- Front frame of a 60 mm servo motor. It carries stator and front bearing and bolts to the machine. Datum: mounting face z = 0, shaft toward +z, y up.
- Machine: 60 mm square flange, bore 50 H7 for a 3 mm high pilot, four M5 bolts on a 70 mm circle at 45°, with 8.5 mm heads driven from behind.
- Bearing 35 × 11 mm, z 0 to −11, held both ways. It enters from the front behind a 27.4 mm rotor.
- Stator 54 mm, z −17 to −46.5, enters from the rear. Its resin end reaches z −12.7 inside radius 18, and z −11 from radius 20.6 to 25.8. A lug 4 mm wide, at y = 23.6, reaches z −8 and sets its angle.
- Rear bracket meets it at z −48.5: recess 56.03 × 1.8 mm, four M3 screws at (±26.0, ±15.9) reaching 8.8 mm in.
- Bearing loads 287 N radial, 169 N axial; torque 1.9 N m.
- 20,000 a year; tools open straight.

At 20,000 a year this is an A380 die casting. It draws along the axis with 0.5° of draft, and the seats are turned from both ends.

The bolt heads need room behind the flange, so each long edge has a 10 mm notch that leaves at least 0.5 mm beside the head. The wall between notch and stator is then 2.1 mm at its thinnest.

The bearing rests on a shoulder 1.3 mm thick with a 30.8 mm bore, which lets the 27.4 mm rotor through. A groove of 37 mm in front of the seat takes a retaining ring, inside the pilot's 3 mm height. The stator seat is 54.05 mm, which leaves a thin glue gap.

A trough round the bearing boss clears the resin end. Two ribs across it, 4 mm apart at their roots, take the lug. A 56 mm spigot, 1.6 mm long, centres the bracket. The screw threads are 10.5 mm deep and keep about 1.9 mm of metal on every side.

CAD program (build123d, mm):

```python
"""Housing."""

import math
from build123d import *

SIDE = 60
LOBE = 40  # width of each flat between two corner notches
LOBE_R, NOTCH_R, FLANGE_R = 2, 3.5, 4
HOUSING_L = 48.5
SEAM_AT, SEAM_STEP = -17.5, 0.15  # the seam between flange and frame is a step in one casting
DRAFT = 0.5
LEAN = math.tan(math.radians(DRAFT))
STOCK = 0.5  # on the cast faces that are machined
LEAD_IN = 0.4
CAST_R = 0.8  # inside corners of the castings
FLANGE_T = 6
BOLT_PCD, BOLT_HOLE = 70, 5.5
PILOT_D, PILOT_H = 49.99, 3  # 50 h7
TIE_THREAD = 10.5
TIE_DRILL = 12.5
TIE_PCD, TIE_SKEW = 61, 31.5  # outside the housing's spigot
QUADRANTS = ((1, 1), (-1, 1), (-1, -1), (1, -1))
TIE_SPOTS = [(s * TIE_PCD / 2 * math.cos(math.radians(TIE_SKEW)), t * TIE_PCD / 2 * math.sin(math.radians(TIE_SKEW))) for s, t in QUADRANTS]
BOLT_SPOTS = [(BOLT_PCD / 2 * math.cos(math.radians(a)), BOLT_PCD / 2 * math.sin(math.radians(a))) for a in (45, 135, 225, 315)]
FRONT_OD = 35
FRONT_W = 11
SHOULDER_D, SHOULDER_T = 30.8, 1.3
BORE_GROOVE_D, BORE_GROOVE_W, BORE_CLIP_T = 37, 1.6, 1.5  # DIN 472
BORE_GROOVE_AT = BORE_CLIP_T - BORE_GROOVE_W
FRONT_SEAT_D = FRONT_OD + 0.02  # the outer ring is bonded under the preload, so that it cannot float
PLAY = 0.05
STACK_AT = -17  # front face; nothing fixed stands behind the rear one
STATOR_D = 54
STATOR_SEAT_D = STATOR_D + PLAY  # glue gap
RESIN_FRONT = -11
BOSS_END = -FRONT_W - SHOULDER_T
BOSS_FLAT_R = 18.2
CLOCK_W = 4
CLOCK_R = 23.6
CLOCK_RIB = 2.4
SPIGOT_D, SPIGOT_L, SPIGOT_EDGE = 56, 1.6, 0.3  # on the housing, round the stator's seat


def turned(*points):
    """The solid of revolution about z of an outline of (r, z)."""
    with BuildPart() as p:
        with BuildSketch(Plane.XZ):
            Polygon(*points, align=None)
        revolve(axis=Axis.Z)
    return p.part


def bored(d, depth, pointed=False):
    """A hole from z = 0 downward, with a 140 degree drill's point if pointed."""
    return turned((0, 0), (d / 2, 0), (d / 2, -depth), (0, -depth - pointed * d / 2 * math.tan(math.radians(20))))


def tapped(d, pitch, thread, drilled):
    """A blind tapped hole from z = 0 downward."""
    r = (d - pitch) / 2
    return turned((0, 0), (d / 2, 0), (d / 2, -thread), (r, -thread), (r, -drilled), (0, -drilled - r * math.tan(math.radians(20))))


def body_section(inset):
    """The square with its four corner notches."""
    with BuildSketch() as s:
        Rectangle(SIDE - 2 * inset, LOBE - 2 * inset)
        Rectangle(LOBE - 2 * inset, SIDE - 2 * inset)
        corners = s.vertices().sort_by_distance((0, 0, 0))
        fillet(corners[:4], NOTCH_R + inset)
        fillet([v for v in s.vertices() if min(abs(v.X), abs(v.Y)) > LOBE / 2 - 1 and max(abs(v.X), abs(v.Y)) > SIDE / 2 - 1], LOBE_R - inset)
    return s.sketch


def body_length(front, rear, inset):
    """A drafted length of the body, narrowing toward the rear; inset is taken at z = 0."""
    with BuildPart() as p:
        with BuildSketch(Plane.XY.offset(front)):
            add(body_section(inset - front * LEAN))
        extrude(amount=rear - front, taper=DRAFT)
    return p.part


def housing_casting():
    floor, end = -2.5, -HOUSING_L - STOCK
    with BuildPart() as p:
        add(body_length(STOCK, SEAM_AT, 0))
        add(body_length(SEAM_AT, end, SEAM_STEP))
        with BuildSketch(Plane.XY.offset(STOCK)):
            RectangleRounded(SIDE + 2 * STOCK * LEAN, SIDE + 2 * STOCK * LEAN, FLANGE_R)
        extrude(amount=-FLANGE_T - STOCK, taper=DRAFT)
        add(turned((0, STOCK), (25.5, STOCK), (25.4, PILOT_H + STOCK), (0, PILOT_H + STOCK)))
        fillet(p.edges().filter_by(GeomType.CIRCLE).filter_by(lambda e: e.is_closed).sort_by(Axis.Z)[0], STOCK)
        add(turned((0, end), (SPIGOT_D / 2 + STOCK, end), (SPIGOT_D / 2 + STOCK - 0.1, end - SPIGOT_L), (0, end - SPIGOT_L)))
        # Front core: the bearing seat
        add(turned((0, 4), (17.2, 4), (16.7, STOCK - FRONT_W), (15.1, STOCK - FRONT_W), (15, BOSS_END), (0, BOSS_END)), mode=Mode.SUBTRACT)
        # Rear core: the stator's room, and a trough round the bearing boss
        add(turned((0, -51), (26.75, -51), (25.85, floor - 1), (24.85, floor), (22.2, floor), (21.2, floor - 1), (20.85, BOSS_END + 2),
                   (BOSS_FLAT_R, BOSS_END), (0, BOSS_END)), mode=Mode.SUBTRACT)
        # Two ribs across the trough, for the stator's lug
        for s in (1, -1):
            with BuildSketch(Plane.XY.offset(floor)):
                with Locations((s * (CLOCK_W + CLOCK_RIB) / 2, CLOCK_R - 0.5)):
                    Rectangle(CLOCK_RIB, 7)
            extrude(amount=RESIN_FRONT + 1 - floor, taper=2)
        flanks = p.faces().filter_by(lambda f: abs(f.center().X) < CLOCK_W + CLOCK_RIB and f.center().Y > BOSS_FLAT_R and abs(f.normal_at().X) > 0.9)
        fillet(flanks.edges().filter_by_position(Axis.Z, RESIN_FRONT + 2, 0), CAST_R)
    return p.part


seat, shoulder, stator, c = FRONT_SEAT_D / 2, SHOULDER_D / 2, STATOR_SEAT_D / 2, LEAD_IN
spigot, end, e = SPIGOT_D / 2, -HOUSING_L - SPIGOT_L, SPIGOT_EDGE
with BuildPart() as p:
    add(housing_casting())
    # Flange face, pilot, bearing seat and its ring groove
    add(turned((0, 5), (45, 5), (45, 0), (PILOT_D / 2, 0), (PILOT_D / 2, PILOT_H - c), (PILOT_D / 2 - c, PILOT_H), (seat + c, PILOT_H),
               (seat, PILOT_H - c), (seat, BORE_CLIP_T), (BORE_GROOVE_D / 2, BORE_CLIP_T), (BORE_GROOVE_D / 2, BORE_GROOVE_AT), (seat, BORE_GROOVE_AT),
               (seat, -FRONT_W), (shoulder, -FRONT_W), (shoulder, -13), (0, -13)), mode=Mode.SUBTRACT)
    # Stator seat, spigot and joint face
    add(turned((0, STACK_AT), (stator, STACK_AT), (stator, end + e), (stator + e, end), (spigot - e, end), (spigot, end + e), (spigot, -HOUSING_L),
               (45, -HOUSING_L), (45, -52), (0, -52)), mode=Mode.SUBTRACT)
    with Locations(*BOLT_SPOTS):
        add(bored(BOLT_HOLE, FLANGE_T + 1), mode=Mode.SUBTRACT)
    with Locations(*[Pos(x, y, -HOUSING_L) * Rot(180, 0, 0) for x, y in TIE_SPOTS]):
        add(tapped(3, 0.5, TIE_THREAD, TIE_DRILL), mode=Mode.SUBTRACT)

result = p.part
```
